Charge air for a fuel cell leaves the compressor at 155 °C and has to be cooled by a brazed aluminium intercooler. The air side has five equal passages, each 112 mm long in the flow's direction, 72 mm wide and 8 mm deep between two flat, water-cooled sheets.

Design what fills one passage. It gets 32 g/s of air and should pass at least 35 W for each kelvin between air and sheets. It must also tie the two sheets together, as the air is under pressure and the sheets are only 0.5 mm thick. It is brazed to both in the furnace. Air has to run straight through, and anything loose would end up in the humidifier. Quantity: 1,500 a year.

Bare sheets offer far too little surface, so the passage is filled with a folded strip whose legs stand from sheet to sheet. Its 110 legs, at a pitch of 0.65 mm, are 8 mm high and 112 mm long. With both sides that makes 110 × 2 × 8 × 112 = 0.2 m².

In gaps 0.5 mm wide I expect about 250 W/m²K. With a fin efficiency of 0.9 that gives some 45 W/K, an estimate to be tested together with the pressure drop.

The strip is 0.15 mm thick 3003, thin enough to leave most of the passage open. Its flat crowns touch each sheet every 1.3 mm, and once brazed each leg is a tie against the air's pressure. The pack is 71 mm wide, so it drops into the 72 mm passage. It is folded from coil, straight and without louvres, so no small tongues can break off.

CAD program (CadQuery, mm):

```python
"""Air fins."""

import cadquery as cq

AIR_FINS = (0.15, 0.65, 8, 110, 112)


def make_fins(t, pitch, height, count, length):
    span = (count - 1) * pitch
    block = (
        cq.Workplane("XZ")
        .moveTo(span / 2, height / 2)
        .rect(span + t, height)
        .extrude(-length)
    )
    # Channels open alternately at the bottom and at the top
    channels = (
        cq.Workplane("XZ")
        .pushPoints([((i + 0.5) * pitch, (height + (t if i % 2 else -t)) / 2) for i in range(count - 1)])
        .rect(pitch - t, height - t)
        .extrude(-length)
    )
    return block.cut(channels)


result = make_fins(*AIR_FINS)
```
